- Passes the force of a spring stack to a retaining clip near the tip of a micrometer spindle, and keeps that clip from coming off. It turns with the spindle.
- Spindle: 6.34 mm across. Clip: open on one side, pushed on from the side, 11 mm across and 0.7 mm thick.
- Distances are along the spindle from the clip's face on the spring side. A bearing begins at 4.5 mm. Before it come a shim of about 0.5 mm and four disc springs, 12.7 mm across with a 6.5 mm bore, which take 2.8 mm when loaded. The nearest spring rests on its inner edge.
- On the other side a fixed face lies 3.6 mm away. A 5.5 mm dome rises from it to meet the spindle's tip.
- All this sits in a bore of about 20.9 mm.
- Force: 145 N, at most 156 N. Bakes at 200 °C.
- Each unit takes two, so 200 a year.

The clip can only leave its groove sideways, so the ring has a cup that closes round it. In assembly the ring is slid back along the spindle, the clip is pushed on, and the ring comes forward over it. The cup is 11.4 mm wide, which leaves the clip 0.2 mm each way, and the springs hold it there.

The cup's floor is 1.2 mm thick, which is what springs and shim leave of the 4.5 mm. The nearest spring presses close to the bore, right over the clip, so the floor is squeezed rather than bent.

The cup is 2.5 mm deep. Its rim reaches past the clip and still clears the fixed face by 1.1 mm, with the dome free inside. An outside of 15 mm gives the springs a full seat and the cup a wall of 1.8 mm.

I turn it from 303 stainless. Cup and bore are cut in one chucking, and the springs' seat is faced in a second. The bore is 6.5 mm, an easy slide on the spindle.

CAD program (CadQuery, mm):

```python
"""Tip ring. Seats the disc springs; its cup keeps the clip in the spindle's groove.

z = 0 is the cup's rim, and +z points to the springs; the clip's face on the spring side lies at z = 2.5.
"""

import cadquery as cq

BREAK = 0.3
DISC_BORE = 6.5
TIP_RING_D, TIP_RING_L, TIP_CUP_D, TIP_CUP_DEPTH = 15, 3.7, 11.4, 2.5

tip_ring = (
    cq.Workplane("XY")
    .circle(TIP_RING_D / 2)
    .extrude(TIP_RING_L)
    .edges("%CIRCLE")
    .chamfer(BREAK)
    .faces(">Z")
    .workplane()
    .hole(DISC_BORE)
    .faces("<Z")
    .workplane()
    .hole(TIP_CUP_D, TIP_CUP_DEPTH)
)

result = tip_ring
```
